A wet blast cabinet collects its slurry in a hopper with four sides. Design the left side. We need 40 a year, and our largest sheet is 3,000 x 1,500 mm.

Datum: front end of the rim line on the wet face; x inward, y back, z up, in mm.
- The front and rear sides meet it along corners at the rim (x 0, y 0 and 1,486, z 0), the crease (375, 371 and 1,115, −241) and the foot (693, 560 and 926, −568). The sump floor joins the foot.
- Above the rim it lies flat against the cabinet's side wall.
- Three floor bearers, 30 high, end on it at y 368, 743 and 1,456, from z 4 upward. One can bring 2,200 N: 250 kg on a 300 mm base beside the wall.
- A rubber sheet is bonded to the upper slope.
- Slurry at 40 °C and 1.15 kg/L stands up to z −223.

The side has to hold slurry and pass the bearers' load to the wall. It is one piece of 4 mm 304 stainless, laser-cut and folded twice. The blank of about 1,486 x 930 mm fits our sheet, so the crease, 18 mm under water, has no weld.

The rim is folded by 57° into an upright lip 30 mm high. It backs 26 mm of each bearer's end and lies flat on the wall, so that welds can pass the 2,200 N on to it. With an inside radius of 5 mm the bend ends 2.7 mm above the rim line, below the bearers.

The crease turns only 13°. The upper slope is flat, which the rubber needs.

At the foot the pressure is 0.345 m x 9.81 x 1.15 = 3.9 kPa. Taken as a strip 456 mm long under that pressure throughout, the lower slope sees 0.0039 x 456² / 8 x 6 / 4² = 38 MPa, well within 304.

The model, in CadQuery:

```python
"""Hopper left. x = 0 is the cabinet's middle, y = 0 its front wall, z = 0 the floor; the brief's datum lies at (-743, 7, 878)."""

import math
import cadquery as cq

WIDTH, DEPTH = 1500, 1500
HALF = WIDTH / 2
SHEET = 3
THICK, THICK_R = 4, 5  # hopper
RIM_Z, RIM_LIP, RIM_IN = 878, 30, SHEET + THICK
SUMP_Z, SUMP_LEFT, SUMP_FRONT = 637, -368, 378
BOTTOM_LEFT = (-50, 310)  # x, z
SUMP_SLOPE = 60  # front and rear
MIDDLE = DEPTH / 2


def tan(degrees):
    return math.tan(math.radians(degrees))


def sump_front(z):
    return SUMP_FRONT + (SUMP_Z - z) / tan(SUMP_SLOPE)


def fall(upper, lower):
    """Angle of a face below the horizontal."""
    return math.degrees(math.atan2(upper[1] - lower[1], lower[0] - upper[0]))


def down(angle):
    """Direction down a face, as x, z."""
    return math.cos(math.radians(angle)), -math.sin(math.radians(angle))


def outward(angle):
    """Direction from a face into its metal, as x, z."""
    return -math.sin(math.radians(angle)), -math.cos(math.radians(angle))


def half_width(upper, lower, distance):
    """Half the width of a face at a distance down from its upper edge."""
    length = math.dist(upper[:2], lower[:2])
    return upper[2] + (lower[2] - upper[2]) * distance / length


def flat(upper, lower, upper_setback, lower_setback):
    """The flat part of a face, between its bends."""
    angle = fall(upper, lower)
    (dx, dz), (nx, nz) = down(angle), outward(angle)
    start, end = upper_setback, math.dist(upper[:2], lower[:2]) - lower_setback
    w0, w1 = half_width(upper, lower, start), half_width(upper, lower, end)
    plane = cq.Plane(origin=(upper[0], MIDDLE, upper[1]), xDir=(dx, 0, dz), normal=(nx, 0, nz))
    return (
        cq.Workplane(plane)
        .polyline([(start, -w0), (end, -w1), (end, w1), (start, w0)])
        .close()
        .extrude(THICK)
    )


def bend(corner, angle0, angle1, setback, to_centre, half):
    """The bend between two faces, as wide as the narrower one."""
    (dx, dz), (nx, nz) = down(angle0), outward(angle0)
    cx = corner[0] - dx * setback + nx * to_centre
    cz = corner[1] - dz * setback + nz * to_centre

    def point(angle, depth):
        x, z = outward(angle)
        return cx + x * (depth - to_centre), cz + z * (depth - to_centre)

    middle = (angle0 + angle1) / 2
    return (
        cq.Workplane("XZ", origin=(0, MIDDLE, 0))
        .moveTo(*point(angle0, 0))
        .threePointArc(point(middle, 0), point(angle1, 0))
        .lineTo(*point(angle1, THICK))
        .threePointArc(point(middle, THICK), point(angle0, THICK))
        .close()
        .extrude(half, both=True)
    )


# Lip, rim, crease and sump floor: x, z, half the width
lip = (RIM_IN - HALF, RIM_Z + RIM_LIP, MIDDLE - RIM_IN)
rim = (RIM_IN - HALF, RIM_Z, MIDDLE - RIM_IN)
crease = (SUMP_LEFT, SUMP_Z, MIDDLE - SUMP_FRONT)
bottom = (*BOTTOM_LEFT, MIDDLE - sump_front(BOTTOM_LEFT[1]))

lip_fall, slope_fall, sump_fall = fall(lip, rim), fall(rim, crease), fall(crease, bottom)
rim_setback = THICK_R * tan((lip_fall - slope_fall) / 2)
crease_setback = (THICK_R + THICK) * tan((sump_fall - slope_fall) / 2)

rim_bend = bend(
    rim, lip_fall, slope_fall, rim_setback, -THICK_R, half_width(rim, crease, rim_setback)
)
crease_bend = bend(
    crease, slope_fall, sump_fall, crease_setback, THICK_R + THICK, half_width(crease, bottom, crease_setback)
)

result = (
    flat(lip, rim, 0, rim_setback)
    .union(rim_bend)
    .union(flat(rim, crease, rim_setback, crease_setback))
    .union(crease_bend)
    .union(flat(crease, bottom, crease_setback, 0))
)
```
